At each corner of a slider this cap lifts 4 mm balls out of a fixed rail and turns them back into the slider. Datum: slider end face z = 0; x points to the rail, from midway between the two ball ways.

- Ball ways at x ±5.5, channel 4.4, joined by a half circle.
- Inner turn piece: half disc, radius 4.2, 7 wide.
- Slider: M3 threads at (-2.5, ±7.5); holes 2.5 across, 3 deep, at (-7.5, ±7.5).
- Rail face at x 6.0; its raceway lies 2.01 from the ball centres.
- A 0.8 retaining wire runs 2.55 outside the ball row and hooks over the cap with a 5 mm leg.
- A 2 mm rubber seal and a steel plate lie on top, under the same screws; squeeze the rubber 15 %.
- Room: x -13 to 6, y ±12, plus the raceway.

Light ball loads at 0.25 m/s, greased. 4,800 a year.

The curved ball way can only be made cheaply by moulding, and acetal runs well against steel balls. Parting at the slider face lets one core form the half-round channel and the turn piece's seat.

The body is 15.7 x 22 and 9.5 high. The channel's outer side reaches 7.7, so 1.8 of wall stays at its crown. On the rail side it ends at x = 5.7, 0.3 off the rail. A rounded scoop, 3.4 across, reaches on into the raceway with 0.3 of clearance and lifts the balls out.

Two pegs, 2.44 across and 2.5 long, enter the slider's holes and line the channel up; the screws only clamp. Collars 1.7 high round the screw holes stop the steel plate, so the 2 mm rubber is squeezed by 0.3. Each collar bears on only 12 mm², so the screws are tightened to 0.2 N m, with thread locker: that gives about 330 N and at most 28 MPa. The 1.2 N m that a steel M3 screw usually takes would give 2 kN and 165 MPa, and crush the acetal, which yields at about 65.

A slot 1.0 wide seats the wire's leg below the seal. Pockets from the outer face even out the walls against sink.

The part in CadQuery (millimetres):

```python
"""Return cap. z = 0 lies on the slider's end, x points to the rail."""

import math
import cadquery as cq

CLEAR = {3: 3.4, 4: 4.5, 5: 5.5, 6: 6.6}  # clearance holes
TURN_R = 5.5
CHANNEL_D = 4.4
WIRE_D, WIRE_OUT, WIRE_R, WIRE_LEG, WIRE_HOOK = 0.8, 2.55, 1.5, 5, 10  # retaining wire: size, distance from the row, bends, legs and their lean
CAP_T, CAP_H, CAP_IN, CAP_OUT, CAP_R = 9.5, 22, 10, 5.7, 1.5
CAP_CORES = [(-7.1, 6.7, 5.8, 7.5), (2.3, 7.3, 4.6, 7.5), (-7.1, 0, 10, 2.7)]  # x, y, length and depth of the pockets
CAP_CORE_W = 2.8
CAP_CORE_R = 0.8
CAP_SCREW = (-2.5, 7.5)
CAP_PEG = (-7.5, 7.5)
PEG_D = 2.5
PEG_L = 2.5
SCOOP_D, TURN_GUIDE_R, TURN_GUIDE_H = 3.4, 4.2, 7
COLLAR_D = 5.2
COLLAR_H = 1.7
WIRE_SEAT_W = WIRE_D + 0.2
DRAFT = 0.6
SIDES = (-1, 1)


def wire_end(lift=0):
    """Corners (x, z) of the retaining wire's bend and leg, as on a return cap; lift gives a line inside the wire's middle."""
    a, x, z = math.radians(WIRE_HOOK), TURN_R + WIRE_OUT, CAP_T - WIRE_D / 4
    drop = lift * (math.tan(a) + 1 / math.cos(a))
    return [(x - lift, z - drop), (x - WIRE_LEG, z - WIRE_LEG * math.tan(a) - lift / math.cos(a))]


def turn_guide_blank(play):
    """Half a disc about y, standing on z = 0, with coned ends for draft."""
    r, h = TURN_GUIDE_R + play, TURN_GUIDE_H / 2 + play
    return (
        cq.Workplane("XY")
        .polyline([(0, -h), (-r, 0.1 - h), (-r, h - 0.1), (0, h)])
        .close()
        .revolve(180, (0, 0, 0), (0, 1, 0))
    )


def turn_room():
    """The balls' way round a turn, with the seat of the turn guide."""
    r = CHANNEL_D / 2
    return (
        cq.Workplane("XY")
        .moveTo(0, -r - 0.15)
        .lineTo(-TURN_R, -r)
        .threePointArc((-TURN_R - r, 0), (-TURN_R, r))
        .lineTo(0, r + 0.15)
        .close()
        .revolve(180, (0, 0, 0), (0, 1, 0))
        .union(turn_guide_blank(0.08))
    )


def cap_holes():
    cone = cq.Solid.makeCone(CLEAR[3] / 2 + 0.05, CLEAR[3] / 2 - 0.06, CAP_T + COLLAR_H)
    return (
        cq.Workplane("XY")
        .pushPoints([(CAP_SCREW[0], side * CAP_SCREW[1]) for side in SIDES])
        .eachpoint(lambda loc: cone.moved(loc))
    )


cap = (
    cq.Workplane("XY")
    .center((CAP_OUT - CAP_IN) / 2, 0)
    .rect(CAP_IN + CAP_OUT - 2 * CAP_R, CAP_H - 2 * CAP_R)
    .offset2D(CAP_R)
    .extrude(CAP_T, taper=DRAFT)
)

# the scoop runs in the rail's raceway
scoop = cq.Workplane("XY").center(TURN_R, 0).circle(SCOOP_D / 2).extrude(CAP_T, taper=DRAFT)
cap = cap.union(scoop).cut(turn_room())

for x, y, length, depth in CAP_CORES:  # cored out to an even wall
    core = (
        cq.Workplane("XY", origin=(0, 0, CAP_T))
        .pushPoints(sorted({(x, side * y) for side in SIDES}))
        .rect(CAP_CORE_W - 2 * CAP_CORE_R, length - 2 * CAP_CORE_R)
        .offset2D(CAP_CORE_R)
        .extrude(-depth, taper=1)
    )
    cap = cap.cut(core)

collars = (
    cq.Workplane("XY", origin=(0, 0, CAP_T))
    .pushPoints([(CAP_SCREW[0], side * CAP_SCREW[1]) for side in SIDES])
    .circle(COLLAR_D / 2)
    .extrude(COLLAR_H)
)
cap = cap.union(collars).cut(cap_holes())

(x, z), (tip_x, tip_z) = wire_end(WIRE_D / 2)  # seat of the retaining wire's leg, which the end seal shuts
wire_seat = (
    cq.Workplane("XZ", origin=(0, WIRE_SEAT_W / 2, 0))
    .polyline([(x, 0), (x, z), (tip_x, tip_z), (tip_x, CAP_T), (x + WIRE_D, CAP_T), (x + WIRE_D, 0)])
    .close()
    .extrude(WIRE_SEAT_W)
    .edges("|Y")
    .edges(cq.selectors.NearestToPointSelector((x, 0, z)))
    .fillet(WIRE_R - WIRE_D / 2)
)
cap = cap.cut(wire_seat)

pegs = (
    cq.Workplane("XY")
    .pushPoints([(CAP_PEG[0], side * CAP_PEG[1]) for side in SIDES])
    .circle(PEG_D / 2 - 0.03)
    .extrude(-PEG_L)
)
cap = cap.union(pegs)

result = cap
```
